The drive column of a gate valve stands on this part, which is fixed to the valve's bonnet; 300 a year are needed. Heights are from the bonnet's top face, which is 80 mm deep and has four M6 threads on a 62 mm square: a round flange, 44.7 mm in diameter, stands up through the part to 35 mm, and at 20 mm rest both the column, 69 mm outside with six M4 threads on a 60.5 mm circle, and inside it a stop tube whose end face spans 45 to 51.8 mm. When someone forces the valve shut, the tube pushes down with 10.7 kN while the column pulls up as hard; the column is attached first, and on one side, midway between two of its threads, a switch plate hangs 41 mm from the axis.

Column and tube pull this part apart, so six M4 screws tie it to the column from below. Each takes 10,700/6 = 1,780 N, which presses on the aluminium under a 7 mm head with 79 MPa. 6061-T6 bears that, and mills quickly from plate. The heads lie in 10 mm deep counterbores, so the foot sits flat on the bonnet.

The M6 screws go in from above, once the column is on. Their counterbores start 38.3 mm from the axis, outside the column's 34.5 mm, so a key reaches them.

The 45 mm bore passes the flange with 0.15 mm all round, which centres the foot on it. It leaves the tube's whole end supported: 517 mm², at 21 MPa.

An outline 80 mm square matches the bonnet's depth. It leaves 3.5 mm outside the M6 counterbores and 1 mm to the switch plate.

The part in build123d (millimetres):

```python
"""Foot. z = 0 is its top face, 20 mm above the bonnet's."""

from math import cos, radians, sin, sqrt
from build123d import *

CLEAR = {3: 3.4, 4: 4.5, 5: 5.5, 6: 6.6}
COUNTERBORE, CAP_SINK = {4: 8, 5: 9, 6: 11}, 6
CORNER_R = 6
FOOT_W = 80
FOOT_T = 20
FOOT_PITCH = 62
COLUMN_BORE = 45
COLUMN_CIRCLE = 60.5
COLUMN_GRIP = 10


def circle_of(d, n, start=0, at=(0, 0)):
    """n places on a circle of diameter d."""
    angles = [radians(start + 360 * i / n) for i in range(n)]
    return [(at[0] + d / 2 * cos(a), at[1] + d / 2 * sin(a)) for a in angles]


COLUMN_SCREWS = circle_of(COLUMN_CIRCLE, 6, 30)
FOOT_SCREWS = circle_of(FOOT_PITCH * sqrt(2), 4, 45)

with BuildPart() as p:
    with BuildSketch():
        RectangleRounded(FOOT_W, FOOT_W, CORNER_R)
    extrude(amount=-FOOT_T)
    Hole(COLUMN_BORE / 2)
    with Locations(*FOOT_SCREWS):
        CounterBoreHole(CLEAR[6] / 2, COUNTERBORE[6] / 2, CAP_SINK)
    with Locations(Pos(Z=-FOOT_T) * Rot(X=180)), Locations(*COLUMN_SCREWS):
        CounterBoreHole(CLEAR[4] / 2, COUNTERBORE[4] / 2, FOOT_T - COLUMN_GRIP)

result = p.part
```
